Eight status lamps sit in a row behind the painted front plate of a load port. They need a front that hides the circuit board and shows each lamp as a separate point.

Origin: middle of the row on the plate's front face, in mm. The lamps are 28 apart. The plate's opening is 232 × 26 with corner radii of 5, and the board lies 7 behind the face.

A push button's head begins 148 to the left. A docked carrier stands close in front of the same face, its upper edge 41 below the row. The surface is wiped weekly with diluted alcohol, and there is no load beyond a finger's push. Four go into each machine, 80 a year.

A flat strip bonded over the opening is all this needs. I cut it by laser from dark acrylic, 2 mm thick: the colour goes through the material, the edge comes out clean, and 80 a year don't repay a mould.

It measures 240 × 34 mm with corner radii of 9, which is 4 mm more than the opening all round. That rim takes the adhesive. The lower edge is 17 below the row, 24 clear of the carrier, and the left end is 28 clear of the button.

Dark acrylic would dim the lamps, so there is an 8 mm hole in front of each, at the lamps' pitch of 28. The 20 mm of dark strip between two holes keeps the points apart and covers the board. The holes are open, and alcohol can craze laser-cut acrylic, so the wiping must be tested.

CAD program (OpenSCAD, mm):

```openscad
// Lamp window, drawn where it sits on the load port: x to the right, y to the rear, z up from the floor.
// The middle of the row on the plate's front face lies at (36, -12, 1273).

$fn = 96;

PORT_T = 12;
LAMP_XS = [-84, 156];
LAMP_ZS = [1256, 1290];
LAMP_COUNT = 8;
LAMP_PITCH = 28;
LAMP_X = (LAMP_XS[0] + LAMP_XS[1]) / 2;
LAMP_Z = (LAMP_ZS[0] + LAMP_ZS[1]) / 2;
LAMP_WINDOW_T = 2;
LAMP_D = 8;
LAMP_CORNER_R = 9;

function row(count, pitch, middle = 0) =
    [for (k = [0 : count - 1]) middle + (k - (count - 1) / 2) * pitch];

module rect(us, vs, radius) {
    translate([us[0] + radius, vs[0] + radius])
        offset(r = radius)
            square([us[1] - us[0] - 2 * radius, vs[1] - vs[0] - 2 * radius]);
}

module lamp_outline() {
    rect(LAMP_XS, LAMP_ZS, LAMP_CORNER_R);
}

module window() {
    rotate([90, 0, 0])
        translate([0, 0, PORT_T])
            linear_extrude(LAMP_WINDOW_T)
                difference() {
                    lamp_outline();
                    for (x = row(LAMP_COUNT, LAMP_PITCH, LAMP_X))
                        translate([x, LAMP_Z])
                            circle(d = LAMP_D);
                }
}

window();
```
